- Carries the thrust of a single-acting hydraulic ram from its piston to the eye at its head, in a scissor lift table.
- Datum: the eye's centre; depths run down the ram.
- Eye: a flat of 32 x 30 mm at 30 mm depth.
- Gland: 40 mm guide bore, with a 40 mm rod seal and a wiper. It is slipped on from the piston's end.
- Piston: 25 mm bore, from 572 to 602 mm depth, pushed toward the eye by the oil. An O-ring inside it seals on the rod. A 25 x 1.2 mm circlip holds it from below, with its upper face at 595 mm.
- Load: 12.5 N/mm² x 2827 mm² = 35.3 kN of push at the relief valve's setting. Fully out, the ram is 1140 mm between pins.
- Life: 100,000 lifts of 486 mm, so 97 km of sliding through the seal.
- Dry indoor air; 1000 a year.

97 km through a seal calls for a hard, smooth surface. I turn both ends of C45 bright bar, grind it to 39.9 mm and hard chrome it 25 µm thick. That gives 39.95 mm, a running fit in the 40 mm guide.

The diameter is safe against buckling. Even if the rod ran the whole 1140 mm between the pins, it would buckle at π² x 210,000 x 124,400 / 1140² = 198 kN, over five times the load.

At the piston the rod steps down to 24.95 mm for 30 mm. The oil drives the piston against that shoulder, so during a lift the circlip in its 23.9 mm groove only keeps the piston from dropping off. Fully out, the gland stops the piston, and the oil under the rod's end loads the circlip with up to 12.5 x 489 = 6.1 kN. On the groove's wall of 40.3 mm² that is 152 N/mm², about half of what C45 yields at. A slim taper above the shoulder leads the rod into the gland's seal without cutting it.

The other end is bevelled to a 30 mm face, which fits on the eye's flat and leaves a groove for the weld. Chroming follows the welding, with the eye and the piston's seat masked: 25 µm of chrome on the seat would use up its 0.05 mm of clearance.

CAD program (build123d, mm):

```python
"""Piston rod. The origin is the eye's centre."""

from build123d import *

FIT = 0.05  # taken off shafts that run or slip
ROD_D = 40
CHROME = 0.025  # on the rod, which is drawn as ground
ROD_DEPTH = 602
PISTON_L = 30
PISTON_SEAT = 25
PISTON_RECESS = 7
CLIP_T, CLIP_GROOVE, CLIP_PLAY = 1.2, 23.9, 0.1  # DIN 471
EYE_W = 30
EYE_FLAT = 30


def ring(outside, inside, length, edge=0):
    """A round tube that stands on z = 0."""
    with BuildPart() as part:
        with BuildSketch():
            Circle(outside / 2)
            Circle(inside / 2, mode=Mode.SUBTRACT)
        extrude(amount=length)
        if edge:
            chamfer(part.edges().filter_by(GeomType.CIRCLE), edge)
    return part.part


def turned(*profile):
    """A profile of (radius, z) revolved about z."""
    with BuildPart() as part:
        with BuildSketch(Plane.XZ):
            Polygon(*profile, align=None)
        revolve(axis=Axis.Z)
    return part.part


ROD_GROUND = ROD_D - FIT - 2 * CHROME
CLIP_Z = PISTON_RECESS - CLIP_T - CLIP_PLAY - ROD_DEPTH

with BuildPart() as rod:
    r, seat, shoulder = ROD_GROUND / 2, (PISTON_SEAT - FIT) / 2, PISTON_L - ROD_DEPTH
    add(turned((0, -ROD_DEPTH), (seat - 0.7, -ROD_DEPTH), (seat, 2 - ROD_DEPTH), (seat, shoulder), (r - 1.5, shoulder), (r, shoulder + 4),
               (r, -EYE_FLAT - 5), (EYE_W / 2, -EYE_FLAT), (0, -EYE_FLAT)))
    with Locations((0, 0, CLIP_Z)):
        add(ring(ROD_D, CLIP_GROOVE, CLIP_T + CLIP_PLAY), mode=Mode.SUBTRACT)

result = rod.part
```
